Apples of 50 to 90 mm drop into a harvester's hopper and roll down a 45° foam-lined wall at about 2 m/s; this part hangs in their way and slows them, yet must give way when the heap builds up behind it. It hangs from a steel bar 28 mm high with four M8 threads, 14 mm below the bar's top edge and 70 and 210 mm either side of the middle, between side linings 494 mm apart, and the foam wall lies 251 mm below that top edge. It gets wet, dirty and sunlit, touches food, and 20 are needed a year.

The piece has to be soft to an apple, fit to touch food and last outdoors, so it is 5 mm EPDM sheet of a food-contact grade, cut flat by laser without a die. Ordinary EPDM won't do, and the soot that the laser leaves on the edges is washed off before the curtain is hung.

It is 480 mm wide, which leaves 7 mm to the lining on each side, and 245 mm high, so it ends about 6 mm above the foam and no apple slips under it.

Five slits, 80 mm apart, divide it into six strips: four of 76 mm, and one of 78 mm at each side. A single apple pushes one or two strips aside and loses speed; a growing heap can push through all of them. The slits are 4 mm wide with round ends, where a sharp end would start a tear. They stop 28 mm below the bar, so the strips hang from an uncut band and the clamped edge stays whole.

Four 9 mm holes take the M8 screws, with wide washers to spread their force on the rubber.

CAD program (CadQuery, mm):

```python
"""Curtain. y runs up from the bottom of the hopper, so the bar's top edge lies at y = 550; the face at z = 0 lies against the bar."""

import cadquery as cq

CURTAIN_Z = (305, 550)
CURTAIN_W = 480
CURTAIN_T = 5
CURTAIN_STRIPS = 6
CURTAIN_BAR = (28, 8)
CLEAR = {3: 3.4, 4: 4.5, 5: 5.5, 6: 6.6, 8: 9, 10: 11, 12: 13.5, 16: 17.5, 20: 22, 36: 37}

CURTAIN_SCREWS = [(y, CURTAIN_Z[1] - CURTAIN_BAR[0] / 2) for y in (-210, -70, 70, 210)]


def make_curtain():  # slit, so that the heap can push through it
    (low, top), strip = CURTAIN_Z, CURTAIN_W / CURTAIN_STRIPS
    return (
        cq.Workplane("XY")
        .moveTo(0, (low + top) / 2)
        .rect(CURTAIN_W, top - low)
        .extrude(CURTAIN_T)
        .edges("|Z")
        .fillet(3)
        .pushPoints([(k * strip - CURTAIN_W / 2, low) for k in range(1, CURTAIN_STRIPS)])
        .slot2D(2 * (top - low - 2 * CURTAIN_BAR[0]), 4, 90)
        .cutBlind(CURTAIN_T)
        .pushPoints(CURTAIN_SCREWS)
        .circle(CLEAR[8] / 2)
        .cutBlind(CURTAIN_T)
    )


result = make_curtain()
```
